The back of a reducer on a robot's wrist lies open toward the bins it reaches into, and wants a lid against grit and knocks. From the rear face of the reducer's flange, which is 192 mm across, a round body of 160 mm stands 6 mm proud, and inside a diameter of 146 further parts reach 9 mm. Twelve M8 screws on a 176 mm circle hold the reducer and pass through the lid's rim as well, so the rim must bear their clamping force while the joint gives 2,450 N m at its peak. A cable hangs 26 mm from the flange; each gram is carried at the arm's end, and 400 lids are made a year.

This is a shallow cup, turned from aluminium bar because it rides at the end of the arm.

It centres itself on the 160 mm body with 0.1 mm of play and stops 0.5 mm short of the body's end, so that only the rim bears. Inside, 3 mm remain over the furthest parts. Wall and end are 6 mm thick to stand a knock against a bin. But the bore for the body ends 1.5 mm below the rim's top, so on a plain rim a neck of only 1.5 mm would hold the wall, and a hard knock would break the lid there. So a collar stands round the wall's foot, 176 mm across and 6 mm high on the rim, with 15.5 mm spot faces for the screws. Behind each screw the neck is still 1.5 mm, but between the spot faces, over two thirds of the way round, it is 7.5. Strength in bending goes with the thickness squared, and 7.5² × 2/3 = 37.5 matches the wall's own 6² = 36; a collar of 4 mm would give only 5.5² × 2/3 = 20. The collar adds 50 g. The whole lid is 18 mm high and leaves 8 to the cable.

The rim is 8 mm thick, and the screws clamp through it. To hold the peak by friction at 0.15, each needs 2,450 / (0.088 × 0.15 × 12) = 15.5 kN. Under a head of 13 mm on a 9 mm hole that is 224 MPa. 6061-T6, which yields at about 275, would bear that.

Even so, the bare rim wouldn't do. 15.5 kN is the least that a screw must hold, and a torque wrench set to ensure it takes some screws to 1.6 times as much: 24.8 kN, or 359 MPa. Their heads would sink into the rim, and the joint would slacken. So each head stands on a hardened steel washer, 15 mm across and 1.6 thick, which brings the most down to 24,800 / 113 = 219 MPa. That still leaves little to spare, so the screws must not be tightened to the full strength of their grade. On their washers the heads reach 8 + 1.6 + 8 = 17.6 mm from the flange, just under the lid's 18. The screws are 45 mm long and also pass the reducer's flange of 22, so 45 - 1.6 - 8 - 22 = 13.4 mm of thread still hold in the cast iron behind it, which is enough for M8.

The part in build123d (millimetres):

```python
"""Reducer cover. The rear face of the reducer's flange, on which the rim lies, is at z = 142; the closed end is up, at z = 160."""

import math
from typing import NamedTuple
from build123d import *

UP, DOWN, FAR, NEAR, REAR, FRONT = (Vector(v) for v in ((0, 0, 1), (0, 0, -1), (0, 1, 0), (0, -1, 0), (1, 0, 0), (-1, 0, 0)))
PITCH = {3: 0.5, 4: 0.7, 5: 0.8, 6: 1, 8: 1.25, 10: 1.5, 12: 1.75, 16: 2, 20: 2.5, 24: 3, 32: 1.5}  # M32 is a gland thread
CLEAR = {3: 3.4, 4: 4.5, 5: 5.5, 6: 6.6, 8: 9, 10: 11, 12: 13.5, 16: 17.5, 20: 22}
SINK = {5: 10, 6: 11, 8: 14, 10: 18, 12: 20, 16: 26, 20: 33}
EDGE = 0.5


class Holes(NamedTuple):
    """Holes that open toward `out`. kind: "plain", "tap", "ream" or "face", which cuts the counterbore alone; sink: diameter and depth of a counterbore; fine: a fine pitch; reach: how far it is drilled on."""
    spots: list
    out: Vector
    d: float
    depth: float
    kind: str = "plain"
    sink: tuple = (0, 0)
    fine: float = 0
    reach: float = 0

    @property
    def pitch(self):
        return self.fine or PITCH.get(self.d, 0)

    @property
    def core(self):
        return round(self.d - self.pitch + 0.001, 1) if self.kind == "tap" else self.d

    @property
    def drilled(self):
        return self.reach or self.depth + (3 * self.pitch if self.kind == "tap" else 1)

    def seats(self, lift=0):
        """Where a screw's head bears."""
        return [square_to(p + self.out * (lift - self.sink[1]), self.out).location for p in self.spots]


class Turned(NamedTuple):
    """A stepped round piece along z from `start`: (diameter, z where it ends) outside and inside, and a circlip groove (d, z, width)."""
    start: float
    outside: list
    inside: list = []
    groove: tuple = ()

    @property
    def end(self):
        return self.outside[-1][1]


def square_to(at, out, x=None):
    return Plane(origin=at, x_dir=x or (FAR if abs(Vector(out).X) > 0.9 else REAR - Vector(out) * Vector(out).X), z_dir=out)


def polar(r, angle):
    return r * math.cos(math.radians(angle)), r * math.sin(math.radians(angle))


def ring(at, out, r, count, start=0):
    return [square_to(at, out).from_local_coords((*polar(r, start + 360 * k / count), 0)) for k in range(count)]


def clearance(spots, out, size, depth, sink=0):
    return Holes(spots, out, CLEAR[size], depth, sink=(SINK[size], sink) if sink else (0, 0))


WRIST_FAR = 84
R5_BODY = 160
R5_FLANGE = 192
R5_RING = (88, 12, 15)
R5_BACK = WRIST_FAR + 64
REDUCER_COVER = Turned(R5_BACK - 6, [(R5_FLANGE, R5_BACK + 2), (176, R5_BACK + 8), (160, R5_BACK + 12)], [(R5_BODY + 0.1, R5_BACK + 0.5), (148, R5_BACK + 6), (0, R5_BACK + 12)])  # a collar thickens the neck between wall and rim
REDUCER_COVER_HOLES = clearance(ring((0, 0, R5_BACK + 8), UP, *R5_RING), UP, 8, 14)._replace(sink=(15.5, 6))  # spot faces down to the rim, each for a hardened washer 15 x 1.6; they stay clear of the wall


def outline(points, plane=Plane.XY, radius=0):
    """A closed sketch through points; a third number rounds that corner."""
    with BuildSketch() as sketch:
        with BuildLine():
            Polyline([p[:2] for p in points], close=True)
        make_face()
        for p in points:
            if r := p[2] if len(p) > 2 else radius:
                fillet(sketch.vertices().sort_by_distance((*p[:2], 0))[0], r)
    return plane * sketch.sketch


def round_body(points, plane=Plane.XY):
    """A half section of (radius, height) turned about the plane's normal."""
    with BuildPart() as part:
        revolve(outline(points, Plane.XZ), axis=Axis.Z)
    return plane * part.part


def hole_cutters(holes):
    r, core, (sink, sunk) = holes.d / 2, holes.core / 2, holes.sink
    mouth = [(0, 0.5), (sink / 2, 0.5), (sink / 2, -sunk)] if sink else [(0, 0.5)]
    thread = [(r, -holes.depth), (core, -holes.depth)] if holes.kind == "tap" else []
    bore = [(0, -sunk)] if holes.kind == "face" else [(r, -sunk if sink else 0.5), *thread, (core, -holes.drilled), (0, -holes.drilled - 0.6 * core)]
    cutter = round_body(mouth + bore)
    return [square_to(p, holes.out) * cutter for p in holes.spots]


def drill(*patterns):
    if patterns:
        add([cutter for holes in patterns for cutter in hole_cutters(holes)], mode=Mode.SUBTRACT)


def contour(start, steps, side):
    """(radius, z) along the steps, with each proud corner chamfered; side is 1 outside and -1 inside."""
    points, z, beyond = [], start, -side * 1e9
    sizes = [beyond, *(d / 2 for d, _ in steps), beyond]
    for k, (d, end) in enumerate(steps):
        r = d / 2
        c = min(EDGE, (end - z) / 2.5)
        before, after = (d > 0 and side * (r - n) > 2 * c for n in (sizes[k], sizes[k + 2]))
        points += ([(r - side * c, z), (r, z + c)] if before else [(r, z)]) + ([(r, end - c), (r - side * c, end)] if after else [(r, end)])
        z = end
    return points


def turn(piece):
    inside = contour(piece.start, piece.inside or [(0, piece.end)], -1)
    axis = [k for k, p in enumerate(inside) if p[0] == 0]
    revolve(outline(contour(piece.start, piece.outside, 1) + [p for k, p in enumerate(inside) if k not in axis[1:-1]][::-1], Plane.XZ), axis=Axis.Z)
    if piece.groove:
        d, z, width = piece.groove
        add(round_body([(d / 2, z), (d, z), (d, z + width), (d / 2, z + width)]), mode=Mode.SUBTRACT)


def turned(piece, *holes):
    with BuildPart() as part:
        turn(piece)
        drill(*holes)
    return part.part


result = turned(REDUCER_COVER, REDUCER_COVER_HOLES)
```
